- Gives a humanoid robot's foot its grip on painted wood and hall floors.
- It lies under a flat aluminium tread, 100 mm wide and 205 mm long, with corners of 24 mm radius at the toe and 18 mm at the heel.
- The tread has a window of 44 x 120 mm with 12 mm corners. It is centred across the foot and starts 45 mm behind the toe.
- The tread rests on load cells that measure balance, so the foot must not feel spongy.
- Load: the whole robot on one foot, 560 N, with sideways scuffing.
- No screw or edge may touch the floor.
- Two a year.

Grip without sponginess asks for a thin layer of solid rubber. I use a 2 mm sheet, cut flat by laser to the tread's own outline and window, so every part of the tread that could meet the floor is covered.

The contact area is about 15,000 mm², so 560 N presses with only 0.04 MPa and the pad hardly gives. A thicker pad would add spring between the floor and the load cells.

It is glued over its whole face. That spreads the scuffing load, and leaves no screw heads to touch the floor or to wear through. A worn pad is peeled off and a new one cut from the same outline.

The part in build123d (millimetres):

```python
"""Sole pad. The origin is the ankle joint's centre, 68.05 above the pad's top and 125 behind its toe end; the toe points to -y."""

from build123d import *

def outline(plane, corners):
    """A sketch through (u, v) or (u, v, radius) corners."""
    with BuildSketch(plane) as sketch:
        with BuildLine():
            Polyline([c[:2] for c in corners], close=True)
        make_face()
        for u, v, *radius in corners:
            if radius:
                fillet(sketch.vertices().sort_by_distance((u, v, 0))[0], radius[0])
    return sketch.sketch


def window(plane, u0, u1, v0, v1, radius=5.5):
    return outline(plane, [(u0, v0, radius), (u1, v0, radius), (u1, v1, radius), (u0, v1, radius)])


def both_ways(half):
    """The corners of an outline that is symmetric about v, from those of its right half."""
    return [*half, *((-u, *rest) for u, *rest in reversed(half) if u)]


def level(z):
    return Plane.XY.offset(z)


CHEEK_HEIGHT = 50
SOLE_T, TOE, HEEL, SOLE_HALF = 8, -125, 80, 50
SENSOR_T = 6
SENSOR_GLUE = 0.05
TREAD_TOP, TREAD_T, PAD_T = -CHEEK_HEIGHT - SOLE_T - SENSOR_GLUE - SENSOR_T, 4, 2  # the tread floats under the sole, and bears on the load cells alone


def sole_plan(z):
    return outline(level(z), both_ways([(SOLE_HALF, TOE, 24), (SOLE_HALF, HEEL, 18)]))


def tread_layer(top, thickness):
    extrude(sole_plan(top - thickness), thickness)
    extrude(window(level(top), -22, 22, TOE + 45, HEEL - 40, 12), -thickness, mode=Mode.SUBTRACT)


with BuildPart() as pad:
    tread_layer(TREAD_TOP - TREAD_T, PAD_T)

result = pad.part
```
